Two blades have to be held on top of a drone's lift motor, and this is the part that does it. Heights are mm above the motor's mounting face; the motor's axis is the centre.

The motor bell is 80 across with its top at 57, where it has four M3 threads at (±33, ±7). Its bearing boss, 43 across, rises in the middle to 66. Cooling slots in that top, 26 from the axis, should stay open. A fixed post with a socket up to 34 across passes through the middle, and a fixed flange above leaves room up to 75.

The blade roots are 10 thick and 26 wide, centred at height 46. Each has an 8 mm eye, 60 from the axis, with a titanium sleeve in it and an M4 screw through the sleeve that comes from below. A blade pulls outward with 1.6 kN at 3,200 rpm. The rotor lifts 73 N and takes up to 3 N m. 80 a year.

Centrifugal pull dwarfs lift here, so each blade gets a fork that holds the sleeve on both sides. A single lug would bend the sleeve and twist the ring.

Lug and jaw are one piece with the ring, milled from 6061-T6 plate and anodised. The eye is bored through the jaw and 3.5 mm into the lug before the slot is sawn, so the seats line up. The slot is 10.1 mm, and the M4 screw draws the jaw up to the root. The lug is 8 mm thick, the jaw 4.5 mm. With half the pull each, the jaw beside its eye sees 800 / (6 × 4.5) = 30 MPa.

The ring reaches down over the bell with a bore of 80.1 mm near each fork, which centres it and brings the forks level with the blades. Its four screws sit sunk in two arc slots. Pockets underneath save weight, and a large window in the crown clears the bell's boss and the post, and leaves the cooling slots mostly open.

The model, in FreeCAD:

```python
"""Blade ring. Crown, lugs, skirt and jaws; each blade's slot parts a lug from its jaw."""

import math
import FreeCAD as App
import Part
from FreeCAD import Vector

BELL_D = 80
BELL_TOP = 57
RING_D, RING_Z, RING_ROOF, RING_TOP, RING_FLAT, RING_EDGE = 96, 46, 64, 67, 42, 3
RING_SCREWS, RING_SEAT_Z, SCREW_SLOT_W, SCREW_SLOT_ARC, SKIRT_D, RING_COVE = (66, 14), 63.5, 6, 30, 95, 4
LUG_R, LUG_END, LUG_T, JAW_T, JAW_W = 60, 14, 8, 4.5, 36  # lug and jaw are one fork, for a blade's 1.6 kN at full speed
LIFT_BOLT = 4
LIFT_EYE = 8
SLEEVE_SEAT = 3.5
FORK_PLAY = 0.1  # a blade's root slides into its fork, and the bolt draws the jaw up to it
BLADE_Z = 46
LIFT_BLADE = [(72, 13, -13, 0, 0, 10, 10, 0), (94, 13.5, -13.5, 2, 1, 8, 4.5, 0), (110, 18, -23, 4, -2, 6.6, 1.6, 0.5), (126, 22.5, -35, 5, -8, 6, 0.9, 1.5),
              (160, 28, -36, 6.5, -8, 6, 0.8, 2), (210, 31, -35, 7, -6, 5.5, 0.8, 2), (270, 28, -30, 6, -4, 4.5, 0.8, 1.8),
              (330, 21, -22, 4, -1.5, 3.4, 0.8, 1.2), (383, 11.5, -12, 2, -0.5, 2.2, 0.8, 0.5)]
LIFT_ROOT = LIFT_BLADE[0][5]


def block(x0, x1, y0, y1, z0, z1):
    return Part.makeBox(abs(x1 - x0), abs(y1 - y0), abs(z1 - z0), Vector(min(x0, x1), min(y0, y1), min(z0, z1)))


def corners(w, h):
    return [(x * w / 2, y * h / 2) for x in (1, -1) for y in (-1, 1)]


def pair(shape):
    """The shape and its copy half a turn round the axis."""
    return [shape, shape.rotated(Vector(0, 0, 0), Vector(0, 0, 1), 180)]


def uprights(shape):
    return [e for e in shape.Edges if e.BoundBox.ZLength > 1]


def lugged(d, z0, z1):
    """A disc with two tapered blade lugs."""
    h = z1 - z0
    points = [(-36, -13), (-LUG_R, -LUG_END / 2 + 0.5), (-LUG_R, LUG_END / 2 - 0.5), (-36, 13), (-36, -13)]
    lug = Part.Face(Part.makePolygon([Vector(x, y, z0) for x, y in points])).extrude(Vector(0, 0, h))
    disc = Part.makeCylinder(d / 2, h, Vector(0, 0, z0)).multiFuse(pair(lug)).removeSplitter()
    roots = [e for e in uprights(disc) if abs(e.CenterOfMass.x) < d / 2 - 0.01 and abs(e.CenterOfMass.y) > 1]
    disc = disc.makeFillet(8, roots)
    end = Part.makeCylinder(LUG_END / 2, h, Vector(-LUG_R, 0, z0))
    return disc.multiFuse(pair(end)).removeSplitter()


def flatted(d, flat, z0, z1):
    disc = Part.makeCylinder(d / 2, z1 - z0, Vector(0, 0, z0))
    return disc.common(block(-flat, flat, -d, d, z0 - 1, z1 + 1))


def ring_pocket(z0, z1):
    pocket = flatted(RING_D - 5, RING_FLAT - 4, z0, z1)
    x, y = (RING_SCREWS[0] + 8) / 2, (RING_SCREWS[1] + 12) / 2
    for s in (1, -1):
        pocket = pocket.cut(block(s * (x - 10), s * (x + 10), -y, y, z0 - 1, z1 + 1))
    return pocket.makeFillet(3.5, [e for e in uprights(pocket) if abs(abs(e.CenterOfMass.x) - RING_FLAT + 4) < 0.1])


def ring_window(z0, z1):
    window = flatted(72, RING_SCREWS[0] / 2 - 6, z0, z1)
    return window.makeFillet(16, uprights(window))


def jaws(z0, z1):
    x = LUG_R + LUG_END
    return lugged(SKIRT_D, z0, z1).common(block(-x, x, -JAW_W / 2, JAW_W / 2, z0 - 1, z1 + 1))


def screw_slot(r, z0, z1):
    a, w = math.radians(SCREW_SLOT_ARC / 2), SCREW_SLOT_W / 2

    def at(radius, angle, along=0):
        return Vector(radius * math.cos(angle) - along * math.sin(angle), radius * math.sin(angle) + along * math.cos(angle), z0)

    outline = Part.Wire([
        Part.Arc(at(r + w, -a), at(r + w, 0), at(r + w, a)).toShape(),
        Part.Arc(at(r + w, a), at(r, a, w), at(r - w, a)).toShape(),
        Part.Arc(at(r - w, a), at(r - w, 0), at(r - w, -a)).toShape(),
        Part.Arc(at(r - w, -a), at(r, -a, -w), at(r + w, -a)).toShape(),
    ])
    return Part.Face(outline).extrude(Vector(0, 0, z1 - z0))


LUG_Z, JAW_Z = BLADE_Z + LIFT_ROOT / 2, BLADE_Z - LIFT_ROOT / 2 - FORK_PLAY - JAW_T
THROAT, SCREW_SLOT_R = LUG_R - LIFT_BLADE[0][1] - 1, math.hypot(*RING_SCREWS) / 2

top = LUG_Z + LUG_T
foot, bend = RING_FLAT + RING_COVE, RING_COVE * math.sqrt(0.5)
p1, p2 = Vector(-foot, -RING_D, top), Vector(foot, -RING_D, top)
p3, p4 = Vector(RING_FLAT, -RING_D, top + RING_COVE), Vector(-RING_FLAT, -RING_D, top + RING_COVE)
profile = Part.Wire([
    Part.LineSegment(p1, p2).toShape(),
    Part.Arc(p2, Vector(foot - bend, -RING_D, top + RING_COVE - bend), p3).toShape(),
    Part.LineSegment(p3, p4).toShape(),
    Part.Arc(p4, Vector(-foot + bend, -RING_D, top + RING_COVE - bend), p1).toShape(),
])
coves = Part.Face(profile).extrude(Vector(0, 2 * RING_D, 0))
coves = coves.common(lugged(RING_D, top, top + RING_COVE))

ring = flatted(RING_D, RING_FLAT, top, RING_TOP)
ring = ring.makeChamfer(RING_EDGE, [e for e in ring.Edges if e.CenterOfMass.z > RING_TOP - 0.01])
ring = ring.fuse(coves).removeSplitter()
ring = ring.fuse(lugged(RING_D, LUG_Z, top)).removeSplitter()
ring = ring.fuse(lugged(SKIRT_D, RING_Z, LUG_Z)).removeSplitter()
ring = ring.fuse(jaws(JAW_Z, RING_Z)).removeSplitter()
for s in (1, -1):
    ring = ring.cut(block(s * THROAT, s * RING_D, -RING_D, RING_D, JAW_Z + JAW_T, LUG_Z))
ring = ring.cut(ring_pocket(JAW_Z, RING_ROOF))
ring = ring.cut(ring_window(JAW_Z, RING_TOP))
ring = ring.cut(Part.makeCylinder(BELL_D / 2 + 0.05, BELL_TOP - JAW_Z, Vector(0, 0, JAW_Z)))
for slot in pair(screw_slot(SCREW_SLOT_R, RING_SEAT_Z, RING_TOP)):
    ring = ring.cut(slot)
for x, y in corners(*RING_SCREWS):
    ring = ring.cut(Part.makeCylinder(1.7, RING_TOP - JAW_Z + 2, Vector(x, y, JAW_Z - 1)))
seat = LUG_Z + SLEEVE_SEAT
for x in (LUG_R, -LUG_R):
    ring = ring.cut(Part.makeCylinder(LIFT_EYE / 2, seat - JAW_Z, Vector(x, 0, JAW_Z)))
    ring = ring.cut(Part.makeCylinder(LIFT_BOLT / 2, LUG_T, Vector(x, 0, seat)))

result = ring.removeSplitter()
Part.show(result)
```
